Please design the fixed core of a drone's outrunner motor. It stands on a flat lid, z = 0, held by four M4 screws from below on a 40 mm circle.

On it sit:
- a wound stator, 64 mm bore, 94 outside, 16 high, its core starting at z = 12;
- two 6901 bearings (12 x 24 x 6 mm), the lower from z = 7 to 13, the upper from 22 to 28. The shaft pulls upward on the lower one's inner ring. The upper one needs light preload from a wave washer that works at 1.4 mm.

The rotor pulls upward with 172 N, and the stator reacts 6.2 N m. Windings make the core hot. Three phase leads leave the lid through grommets 9 mm across, centred 33.5 mm to one side of the axis, so stay within a radius of 29 mm at the lid.

1,800 a year; weight at the arm's end matters.

Bearings and stator must share one axis, or the air gap runs uneven, so this is a turned part. 6061 keeps it light and leads heat down to the lid.

The foot is 53 mm across, inside the grommets, and flares to a 67 mm shoulder under the stator. The stator is bonded on a 63.94 mm seat. At 6.2 N m the glue sees 6,200 / (32 x π x 64 x 16) = 0.06 MPa.

Thrust pulls the lower bearing up against an inner shoulder at z = 13. Its seat is 24.03 mm, a gap for retaining compound, which holds when the aluminium has grown with heat. The upper seat is the same size but dry, so that bearing can slide on its wave washer; the seat is 1.4 mm deeper for it.

A ring pocket between bearing hub and stator seat takes out weight and leaves walls of about 3 mm. Its 9 mm floor holds the M4 threads. The thinnest place is between the pocket's outer bottom corner and the flare, where only 1.4 mm is left. The stator's torque passes through it: 6,200 / (29 × 2π × 29 × 1.4) = 0.8 MPa, which is little for 6061.

CAD program (FreeCAD, mm):

```python
"""Motor base."""

import math
import FreeCAD as App
import Part
from FreeCAD import Vector

FOOT_D, FOOT_H, FOOT_PCD, FOOT_FLARE = 53, 6, 40, 4  # bolt circle
STATOR_BORE = 64
STATOR_Z = 12
STATOR_H = 16
STATOR_SHOULDER = 67
CARRIER_POCKET = (30, 58, 9)  # inner and outer diameter, floor
BEARING, LOWER_BEARING_Z = (12, 24, 6), 7  # 6901
BEARING_SHOULDER = 21
BEARING_BOND = 0.03
WAVE_WASHER = (20.4, 23.6, 0.3, 1.4)  # bore, outside, sheet and working height; it lifts the upper outer ring with 40 N
CARRIER_H = STATOR_Z + STATOR_H
UPPER_BEARING_Z = CARRIER_H - BEARING[2]


def polar(radius, degrees):
    """The point at that radius and angle."""
    return Vector(radius * math.cos(math.radians(degrees)), radius * math.sin(math.radians(degrees)), 0)


FOOT_SCREWS = [polar(FOOT_PCD / 2, 45 + 90 * k) for k in range(4)]


def half_section(points):
    """The outline (radius, height) of a piece that is round about z."""
    corners = [Vector(r, 0, z) for r, z in points]
    return Part.Face(Part.makePolygon(corners + corners[:1]))


def carrier_outside():
    flare = FOOT_H + FOOT_FLARE
    return [(FOOT_D / 2 - 0.5, 0), (FOOT_D / 2, 0.5), (FOOT_D / 2, FOOT_H), (STATOR_SHOULDER / 2, flare), (STATOR_SHOULDER / 2, STATOR_Z), (STATOR_BORE / 2 - 0.03, STATOR_Z),
            (STATOR_BORE / 2 - 0.03, CARRIER_H - 0.5), (STATOR_BORE / 2 - 0.53, CARRIER_H)]


def carrier_inside():
    """The upper bearing slides in its seat, on the wave washer; the lower one takes the thrust against the shoulder, and is bonded in with retaining compound, which holds when the seat is hot."""
    slide, bond, shoulder = BEARING[1] / 2 + 0.015, (BEARING[1] + BEARING_BOND) / 2, BEARING_SHOULDER / 2
    upper, lower = UPPER_BEARING_Z - WAVE_WASHER[3], LOWER_BEARING_Z + BEARING[2]
    return [(slide + 0.4, CARRIER_H), (slide, CARRIER_H - 0.4), (slide, upper), (shoulder, upper), (shoulder, lower), (bond, lower), (bond, 0.4), (bond + 0.4, 0)]


inner, outer, floor = CARRIER_POCKET
base = half_section(carrier_outside() + carrier_inside()).revolve(Vector(0, 0, 0), Vector(0, 0, 1), 360)
pocket = Part.makeCylinder(outer / 2, CARRIER_H, Vector(0, 0, floor))
pocket = pocket.cut(Part.makeCylinder(inner / 2, CARRIER_H, Vector(0, 0, floor)))
base = base.cut(pocket)
for point in FOOT_SCREWS:
    base = base.cut(Part.makeCylinder(4 / 2, CARRIER_H, point))

result = base
Part.show(result)
```
